Drive wheels of a household cleaning robot need grip on tile, wood and short rugs, and on a 6° ramp.
- The rim is smooth, 62 mm in diameter at its inner side and 18 mm wide, tapering 0.6° toward its outer side.
- The axle sits 35 mm above the floor.
- The tyre may not be wider than the rim, as guide kerbs and a housing pass close beside it. The housing's wall is 2 mm from the rim's inner side, and its roof 36 mm above the axle. The arm that carries the wheel is 1.5 mm from the outer side.
- Load on one wheel: up to 25 N. Peak drive torque is 0.7 N m, or 20 N at the floor.
- It must leave no marks, and it meets water, dust and hair.
- Worn ones are replaced at home, by hand.
- 400,000 a year.

With the axle at 35 mm, the outside must measure 70 mm on the rim. Moulded at 70 mm, it would grow to about 71.4 mm when stretched on, as the rubber, then 4.75 mm thick, would thin by only 0.06 mm. The robot would ride 0.7 mm high, and the tyre would clear the housing's roof by 0.3 mm instead of 1 mm, too little among dust and hair. So the outside is moulded at 68.6 mm, which grows to 70 mm on the rim. The ride height is still to be tested. The bore is 60.5 mm at its wide end and tapers with the rim, so the tyre is stretched by 1.5 / 60.5 = 2.5% and holds by that alone. Whether it creeps on the rim at the 20 N peak is to be tested.

TPE grips hard floors, stretches on by hand and runs in an ordinary injection mould, which suits 400,000 a year better than cured rubber.

Replacement at home is missed while the wheel is fixed in the body. The arm shuts off the wheel's outer side, and on the inner side the tyre needs 18 mm to come off but has 2 mm. Even with the wheel fully dropped, half of it stays in the housing, so a change means opening the robot's body. The arm also hangs on a spring above the housing's roof, and its motor's lead runs up to the main board. So the designers of the chassis and the wheel housing are asked to let the housing with its arm, wheel and spring come out from below as one module, with screws and a plug for its leads that are reached from there. The collar on the chassis' floor, whose saddles carry the arm, would hold it in, so it becomes a frame screwed under the housing and goes with the module. The opening in the floor grows from 40.5 x 114.5 mm to 45.5 x 119.5 mm, with notches for the housing's three screw lugs, which stand out 10 mm, and for the end of the arm's pivot, and with a bay for the motor, which reaches 12 mm further inboard than the housing. On both sides of the robot it then runs into the roller's opening, and at its front outer corner it cuts through the floor's edge, so the frame must tie the floor together at both places. With the frame off and the spring unhooked, the arm comes out of the housing, and the tyre comes off over the rim's inner side. Until both pieces are changed, this need stays missed.

The tread has 20 grooves in each half, 4 mm wide and 1.8 mm deep, which leave about 2.25 mm of rubber beneath. The halves are staggered by half a pitch, so each groove faces a land on the other side and the wheel doesn't drop into its grooves. Each half tapers slightly from the middle, and its grooves run straight out to the side. The mould parts round the middle of the tread and needs no slides.

The part in CadQuery (millimetres):

```python
"""Tyre. z runs along the axle toward the wheel's outer side; the origin is on the arm's face, 1.5 beyond the tyre."""

import math
import cadquery as cq

DRAFT = 0.6
TRACK, WHEEL_W, RIM_D, TREADS = 230, 18, 62, 20
ARM_X = 125.5
MOULD_D = 68.6  # the outside as moulded; it grows to 70 on the rim

WHEEL_OUT = TRACK / 2 + WHEEL_W / 2 - ARM_X
WHEEL_IN = WHEEL_OUT - WHEEL_W

middle = (WHEEL_IN + WHEEL_OUT) / 2
lean = WHEEL_W / 2 * math.tan(math.radians(DRAFT))

# grooves are 4 wide and 1.8 deep at the middle, and widen toward the edge
grooves = (
    cq.Workplane("XY", origin=(0, 0, WHEEL_IN))
    .polarArray(MOULD_D / 2 - 0.4, 0, 360, TREADS)
    .rect(2.8 + 2 * lean, 4 + 2 * lean)
    .extrude(WHEEL_W / 2, taper=DRAFT)
)
inner = (
    cq.Workplane("XY", origin=(0, 0, WHEEL_IN))
    .circle(MOULD_D / 2 - lean)
    .extrude(WHEEL_W / 2, taper=-DRAFT)
    .cut(grooves)
)
outer = inner.mirror("XY", (0, 0, middle)).rotate((0, 0, 0), (0, 0, 1), 180 / TREADS)

bore = (
    cq.Workplane("XY", origin=(0, 0, WHEEL_IN))
    .circle((RIM_D - 1.5) / 2)  # stretched on to the rim
    .extrude(WHEEL_W, taper=DRAFT)
)

result = inner.union(outer).cut(bore)
```
